- This piece makes the face seal of a gas line adapter, and a loose nut pulls it up from behind.
- All positions run back from the sealing face at 0.
- In front: a male body with an O-ring, 6.07 mm inside and 1.78 mm thick, in its flat end. The metal faces meet. The male body must lift away sideways.
- The nut passes over from behind, before the body is joined: thread crests 12.9 mm, rear hole 8.6 mm with a 0.5 mm, 45 degree chamfer. It presses forward at 4.0 and slides back to the body.
- Behind: a 316L body stub at 14.5, 8.0 mm outside, 4.6 mm bore, joined permanently and leaktight.
- 702 bar inside; 5.1 kN between nut and gland.
- Wetted by varied gases and chemicals: 316 resistance, no plating.
- Yearly need: 5,000.

Sideways removal asks for a plain flat face, with no spigot or bead. After edge breaks it runs from 5.0 to 12.2 mm, and the O-ring needs 6.07 to 9.63.

The flange is 12.6 mm, which passes the nut's crests with 0.15 mm a side. Behind it the nut bears on a ring from 9.6 to 12.2 mm: 5.1 kN on 44.5 mm2 is 115 MPa, against 515 MPa yield for strain-hardened bar. An 0.8 mm fillet strengthens the corner at the neck and just fits the chamfer in the nut's hole.

The shank matches the stub at 8.0 by 4.6 mm, so the butt weld joins equal walls, and the nut slides over it once it is ground flush. Dual-certified 316L avoids a sensitised weld.

I turn it from round bar and part it off. The seal face is then finished with the neck in a collet, because a parted face would not seal.

The model, in build123d:

```python
"""Gland."""

from build123d import *

BORE = 4.6
NECK_D = 8.0  # its annealed weld yields through at 1.9 times the rated pressure, and bursts at 4 times
EDGE = 0.2  # edge break
GLAND_L = 14.5
FLANGE_D = 12.6  # flat seat, without a bead, for the AS568-010 O-ring of a 1/4 inch face seal body
FLANGE_T, FLANGE_FILLET = 4.0, 0.8


def profile(*outline):
    """The half section between the axis and an outline of (diameter, z)."""
    with BuildSketch(Plane.XZ) as half:
        with BuildLine():
            Polyline((0, outline[0][1]), *[(d / 2, z) for d, z in outline], (0, outline[-1][1]), close=True)
        make_face()
    return half.sketch


def rim(piece, d, z):
    """The circular edge of a diameter at a height."""
    circles = piece.edges().filter_by(GeomType.CIRCLE)
    return [e for e in circles if abs(e.radius - d / 2) + abs(e.arc_center.Z - z) < 0.001]


with BuildPart() as gland:
    revolve(profile((FLANGE_D, 0), (FLANGE_D, FLANGE_T), (NECK_D, FLANGE_T), (NECK_D, GLAND_L)), Axis.Z)
    Hole(BORE / 2)
    chamfer(rim(gland, FLANGE_D, 0) + rim(gland, FLANGE_D, FLANGE_T) + rim(gland, BORE, 0), EDGE)
    fillet(rim(gland, NECK_D, FLANGE_T), FLANGE_FILLET)

result = gland.part
```
